Between a frameless motor and its strain wave gear, the front bearing of the hollow rotor shaft needs a support. The datum is a shoulder in the motor's can, under a recess 133 mm across and 2 mm deep; the gear closes the recess from above. The bearing is a 6807 (35 x 47 x 7 mm) and lies from 6 mm below the shoulder to 1 mm above. It must be free to slide, as the rear bearing places the shaft. The gear's wave generator turns 3 mm above the shoulder, and the rim of its flexspline, 127 mm across, 2.5 mm above. The windings end 3 mm below the shoulder, and the rotor 7 mm below. The rotating parts weigh about 2 kg; allow 100 N for shocks. Two per robot, 60 a year.

There are only 6 mm between wave generator and windings, so the support is a thin disc with a deeper hub. I turn it from a sawn disc of 6061-T6. Rim and bearing seat come from one chucking, because any runout between them would set the rotor off centre in its air gap.

The disc is 2 mm thick and fills the recess, which leaves 1 mm to the wave generator, 0.5 mm to the flexspline's rim and 3 mm to the windings. Its rim is 133.05 mm, a light press, and the gear then keeps it from coming out. The hub is 53 mm across and 8 mm long, so it holds the whole width of the bearing and ends 1 mm above the rotor. The seat is 47.02 mm, loose enough for the bearing to find its own place. It sits inside the sealed joint and stays bare.

CAD program (build123d, mm):

```python
"""Arm motor shield; z = 0 is the gear's output face, and the shoulder in the motor's can lies at z = -94."""

from collections import namedtuple
from build123d import *

LEAD_IN = 0.5
FLOATING = 0.02  # a bearing seat H7, in which the second bearing of a shaft finds its own place
Drive = namedtuple("Drive", "size case output length case_circle case_screw case_count out_circle out_screw out_count dowel wave stator gap stack grip brake")
ARM_DRIVE = Drive(50, 170, 112, 96, 150, 8, 16, 78, 10, 8, 49, 19, 130, 96, 20, 14, 112)  # shoulder and elbow
REGISTER = 4
END_TURNS = 4
CAN_WALL = 3


def half_section(*steps):
    """The half section of a round piece through points (diameter, z); a third number is a chamfer there."""
    plain, points = [Vector(s[0] / 2, 0, s[1]) for s in steps], []
    for k, step in enumerate(steps):
        near = (plain[k - 1], plain[(k + 1) % len(steps)])
        points += [plain[k] + (n - plain[k]).normalized() * step[2] for n in near] if len(step) > 2 else [plain[k]]
    return Face(Wire.make_polygon(points))


def front_bearing(drive):
    return -drive.length - END_TURNS


drive = ARM_DRIVE

low, web, top, rim_d = front_bearing(drive), 2 - drive.length, REGISTER - drive.length, drive.stator + CAN_WALL + 0.05
with BuildPart() as shield:
    revolve(half_section((47 + FLOATING, low), (53, low, LEAD_IN), (53, web), (rim_d, web, 0.3), (rim_d, top), (47 + FLOATING, top, LEAD_IN)), Axis.Z)

result = shield.part
```
